- Closes the underside of an operating table's head unit and carries its electronics.
- Datum: middle of the straight back edge; distances run headward and to either side.
- The shell above is D-shaped: 325 mm deep, 700 mm wide, front corners 50 mm, front bowed to a radius of 12 m. Its flange is 32 mm wide, with M4 threads at 60 and 260 mm (±334) and at 16 and 308 mm (±120).
- Controller: 1.4 kg, 30 W, centre 215 / +190, M4 threads on 106 x 150 mm.
- Battery: 1.7 kg, centre 240 / -190, M4 threads on 56 x 150 mm.
- Circuit board: centre 130 / 0, holes on 120 x 70 mm, with live joints underneath.
- Heat must get out, and a fault must not spread fire.
- Removable from below for service. 40 a year.

A tray that unscrews from below brings controller, battery and board out at once. It is routed from 25 mm ABS plate in one set-up: at 40 a year a mould would not pay. The V0 grade is there for the battery.

The outline follows the shell 1 mm inside its edge, so small errors do not show as a step. A pocket leaves an 8 mm floor and a 31 mm rim. The rim meets the shell's flange and takes eight through screws.

Controller and battery stand on the floor, screwed from underneath. The board sits on four 8 mm posts left standing in the pocket, which keep its joints 8 mm off the floor. Each post has a 2.3 mm hole for a tapping screw.

The floor has no vents: burning drops could fall through open slots, even 8 mm wide. The only holes through it are filled by the screws of controller and battery. Slots would also cool little, because the shell has no vents higher up and warm air would stay above them: the heat must leave through the walls. With about 1 m² of wall at some 3 W/m²K, the controller's 30 W warm the inside by about 10 K. The temperature inside is still to be tested.

The part in OpenSCAD (millimetres):

```openscad
// Plinth. The origin is the middle of the shell's back edge, level with the plinth's underside; headward is -x, up is +z.

$fn = 96;
eps = 0.01;

SIDES = [-1, 1];
CLEAR_4 = 4.5;  // clearance hole
TRAY_HALF = 350;
HEAD_ROW = [325, 50, 12000];  // front, corner radius, bow of the front
PLINTH_T = 25;
PLINTH_FLOOR = 8;
PLINTH_RIM = 32;
PLINTH_SCREWS = [for (p = [[-60, 334], [-260, 334], [-308, 120], [-16, 120]], side = SIDES) [p.x, side * p.y]];
CONTROLLER = [130, 180, 50];
CONTROLLER_AT = [-215, 190];
BATTERY = [80, 180, 75];
BATTERY_AT = [-240, -190];
SAFETY_BOARD = [130, 80];
SAFETY_AT = [-130, 0];
SAFETY_RISE = 8;

function corners(x, y) = [for (i = SIDES, j = SIDES) [i * x, j * y]];

function arc(centre, r, from, to, steps) =
    [for (i = [0:steps]) let (a = from + (to - from) * i / steps) centre + r * [cos(a), sin(a)]];

// A rounded rectangle between two heights.
module slab(size, radius, z, at = [0, 0]) {
    translate([at.x, at.y, z[0]])
        linear_extrude(z[1] - z[0])
            offset(r = radius)
                square([size.x - 2 * radius, size.y - 2 * radius], center = true);
}

// Upright cylinders between two heights.
module pins(d, z, places) {
    for (p = places)
        translate([p.x, p.y, z[0]])
            cylinder(d = d, h = z[1] - z[0]);
}

// A plan with a straight back at x = back, and a bowed front with round corners at x = -front.
module dee(back, front, half, corner, bow) {
    centre = bow - front;
    y = half - corner;
    x = centre - sqrt(pow(bow - corner, 2) - y * y);
    swing = asin(y / (bow - corner));
    steps = 32;
    bowed = arc([centre, 0], bow, 180 - swing, 180 + swing, steps);
    polygon(concat(
        [[back, -half], [back, half]],
        arc([x, y], corner, 90, 180 - swing, $fn / 4),
        [for (i = [1:steps - 1]) bowed[i]],
        arc([x, -y], corner, 180 + swing, 270, $fn / 4)
    ));
}

function case_holes(size) = corners(size.x / 2 - 12, size.y / 2 - 15);

SAFETY_HOLES = corners(SAFETY_BOARD.x / 2 - 5, SAFETY_BOARD.y / 2 - 5);

module head_plan(row, inset = 0) {
    dee(-inset, row[0] - inset, TRAY_HALF - inset, row[1] - inset, row[2] - inset);
}

front = HEAD_ROW[0];
posts = [for (p = SAFETY_HOLES) SAFETY_AT + p];
post_top = PLINTH_FLOOR + SAFETY_RISE;

difference() {
    union() {
        difference() {
            linear_extrude(PLINTH_T)
                head_plan(HEAD_ROW, 1);
            // no vents in the floor: burning drops would fall through
            slab([front - 2 * PLINTH_RIM, 2 * (TRAY_HALF - PLINTH_RIM)], 25, [PLINTH_FLOOR, PLINTH_T + eps], [-front / 2, 0]);
        }
        pins(8, [PLINTH_FLOOR - eps, post_top], posts);
    }
    pins(2.3, [post_top - 11, post_top + eps], posts);
    pins(CLEAR_4, [-eps, PLINTH_T + eps], PLINTH_SCREWS);
    for (case = [[CONTROLLER, CONTROLLER_AT], [BATTERY, BATTERY_AT]])
        pins(CLEAR_4, [-eps, PLINTH_FLOOR + eps], [for (p = case_holes(case[0])) case[1] + p]);
}
```
